This small cap presses a rubber seal onto the encoder lead where it rises from a motor's rear cover. The cover offers a flat of 22.9 x 16.4 mm as z = 0, with blind M2.5 threads 3.7 mm deep at ±8.5 by ±5.2 mm from the 6 mm lead's axis, for pan-head screws 8 mm long with 4.5 mm heads; nothing may stand higher than 20 mm. The seal has a flange 11.6 mm across and 1.6 mm thick, then a cone 9.4 mm across at z = 0 that narrows by 5° a side up to z = 6.6, and it must be squeezed enough for IP65. The lead's pull is taken elsewhere, the cover reaches 85 °C, and 10,000 caps are made a year.

The cap must stay stiff over the seal when warm, so it is moulded in PBT-GF30 V0. Its holes and the hollows underneath all come from one core.

A recess 1.25 mm high squeezes the flange by 0.35 mm, and a cone 8.8 mm across at its foot is 0.3 mm tighter in radius than the seal, which pushes the rubber onto the lead. Above it a 6.3 mm hole lets the lead out.

The base is 22.5 x 16 mm and 5 mm high, so the 8 mm screws reach 3 mm into the cover and cannot bottom. A tapered turret over the seal brings the height to 9.5 mm, with scallops of 4.9 mm for the screw heads. Two cored holes between the screws leave about 2 mm of plastic above them, which avoids thick spots that would sink.

The part in CadQuery (millimetres):

```python
"""Encoder outlet."""

import math
import cadquery as cq

ROOT_FILLET = 0.5
CLEARANCE = {2: 2.4, 2.5: 2.9, 3: 3.4}
LEAD_COVER_WALL = 2
GASKET_ROOM = 1.25
ENCODER_LEAD_D = 6
OUTLET_W, OUTLET_L, OUTLET_R, OUTLET_BASE_H, OUTLET_H = 22.5, 16, 2.5, 5, 9.5
TURRET_W, TURRET_L, TURRET_R, TURRET_TAPER = 14.5, 12, 2, 20
OUTLET_SCREW_X, OUTLET_SCREW_Y, OUTLET_SCALLOP_D = 8.5, 5.2, 4.9
BUSH_D = 8.8
BUSH_H = 6.6
BUSH_TAPER = 5
BUSH_RECESS_D = 13
OUTLET_CORE_X = 8.8
OUTLET_CORE_D = 2.8


def four_corners(x, y):
    return [(x, y), (-x, y), (-x, -y), (x, -y)]


OUTLET_SCREWS = four_corners(OUTLET_SCREW_X, OUTLET_SCREW_Y)


def rounded_rect(width, length, radius):
    return cq.Sketch().rect(width, length).vertices().fillet(radius)


def outlet_skin():
    base = (
        cq.Workplane("XY")
        .placeSketch(rounded_rect(OUTLET_W, OUTLET_L, OUTLET_R))
        .extrude(OUTLET_BASE_H, taper=1)
        .faces(">Z").edges().fillet(0.4)
    )
    turret = (
        cq.Workplane("XY", origin=(0, 0, OUTLET_BASE_H))
        .placeSketch(rounded_rect(TURRET_W, TURRET_L, TURRET_R))
        .extrude(OUTLET_H - OUTLET_BASE_H, taper=TURRET_TAPER)
    )
    turret_foot = cq.selectors.BoxSelector(
        (-TURRET_W / 2 - 0.1, -TURRET_L / 2 - 0.1, OUTLET_BASE_H - 0.1),
        (TURRET_W / 2 + 0.1, TURRET_L / 2 + 0.1, OUTLET_BASE_H + 0.1),
    )
    scallops = (
        cq.Workplane("XY", origin=(0, 0, OUTLET_BASE_H))
        .pushPoints(OUTLET_SCREWS)
        .circle(OUTLET_SCALLOP_D / 2)
        .extrude(OUTLET_H, taper=-1)
    )
    return (
        base.union(turret)
        .edges(turret_foot).fillet(ROOT_FILLET)
        .faces(">Z").edges().fillet(0.4)
        .cut(scallops)
    )


gasket_recess = cq.Workplane("XY").circle(BUSH_RECESS_D / 2).extrude(GASKET_ROOM)
bush_seat = cq.Workplane("XY").circle(BUSH_D / 2).extrude(BUSH_H, taper=BUSH_TAPER)

core_depth = OUTLET_BASE_H - LEAD_COVER_WALL
cores = (  # cored out
    cq.Workplane("XY")
    .pushPoints([(-OUTLET_CORE_X, 0), (OUTLET_CORE_X, 0)])
    .circle(OUTLET_CORE_D / 2)
    .extrude(core_depth, taper=math.degrees(math.atan(0.1 / core_depth)))
)

lead_hole = cq.Workplane("XY").circle(ENCODER_LEAD_D / 2 + 0.15).extrude(OUTLET_H + 1)
screw_holes = (
    cq.Workplane("XY")
    .pushPoints(OUTLET_SCREWS)
    .circle(CLEARANCE[2.5] / 2)
    .extrude(OUTLET_H + 1)
)

result = (
    outlet_skin()
    .cut(gasket_recess)
    .cut(bush_seat)
    .cut(cores)
    .cut(lead_hole)
    .cut(screw_holes)
)
```
